- Holds a round circuit board behind the air tubes of a pressure sensor, and keeps the board's edge off the metal case.
- Datum: the floor of a shallow recess in the steel front body; rearward is positive.
- Recess: 22.3 mm across, 1 mm deep. It centres this part.
- Board: 21 mm across, 1.6 mm thick, front face at 15.5 mm. Silicone bonds it to this part, and this part to the front body.
- A steel sleeve with a 23.4 mm bore slides over everything from the rear.
- Inside: a bent tube reaches back to 13.5 mm and out to 9.25 mm from the axis. Its metal socket, 2.95 mm across and centred 8.5 mm off the axis, reaches back to 4 mm.
- Load: only the light board, under aircraft vibration; -40 to +70 °C; flame retardant.
- 1,000 a year, and tooling money is short.

An insulating ring with a ledge, a notch and tight room all round suits moulding, provided the tool stays simple. The material is PBT with 30% glass, grade V0.

The outside tapers by 1 degree from 22.7 mm at the rear to 22.1 at the front, which enters the recess. The wall is 0.7 mm round the board, about 1.4 mm just ahead of it and 1.2 at the front.

The board sits in a rebate 21.3 mm wide and 1 mm deep, on a ledge that puts it at 15.5 mm.

The tube's socket reaches 9.98 mm from the axis, but the bore's radius there is only 9.8 to 9.9 mm. So the front edge has a notch, 5 mm wide at its mouth and 6 mm long, 2 mm longer than the socket.

The bore is drafted both ways from the notch's floor. Two plain halves meet there, and the mould needs no slides.

The model, in CadQuery:

```python
"""Spacer. z runs forward from its rear end; the recess floor, the brief's datum, is at z = SPACER_L."""

import math
import cadquery as cq

DRAFT = 1
SPACER_D, SPACER_L, SPACER_WALL, REBATE_D, REBATE_L, NOTCH_W, NOTCH_L = 22.7, 16.5, 1.4, 21.3, 1, 5, 6
WAIST_Z = SPACER_L - NOTCH_L  # the spacer's bore is drafted both ways from the level of the notch's floor


def drafted(d, z0, z1, angle=DRAFT):
    return [(d, z0), (d - 2 * (z1 - z0) * math.tan(math.radians(angle)), z1)]


SPACER_REAR_IN = drafted(REBATE_D, 0, REBATE_L) + drafted(SPACER_D - 2 * SPACER_WALL, REBATE_L, WAIST_Z)
SPACER_IN = SPACER_REAR_IN[:-1] + drafted(*SPACER_REAR_IN[-1], SPACER_L, -DRAFT)


def half_section(outside, inside):
    """The sketch between two profiles."""
    corners = outside + inside[::-1]
    return cq.Workplane("XZ").polyline([(d / 2, z) for d, z in corners]).close()


spacer = half_section(drafted(SPACER_D, 0, SPACER_L), SPACER_IN).revolve(360, (0, 0, 0), (0, 1, 0))

floor_w = NOTCH_W - 2 * NOTCH_L * math.tan(math.radians(3 * DRAFT))
notch = (  # clears the bent tube's socket
    cq.Workplane("YZ")
    .polyline([
        (-floor_w / 2, WAIST_Z),
        (floor_w / 2, WAIST_Z),
        (NOTCH_W / 2, SPACER_L),
        (-NOTCH_W / 2, SPACER_L),
    ])
    .close()
    .extrude(SPACER_D)
)

result = spacer.cut(notch)
```
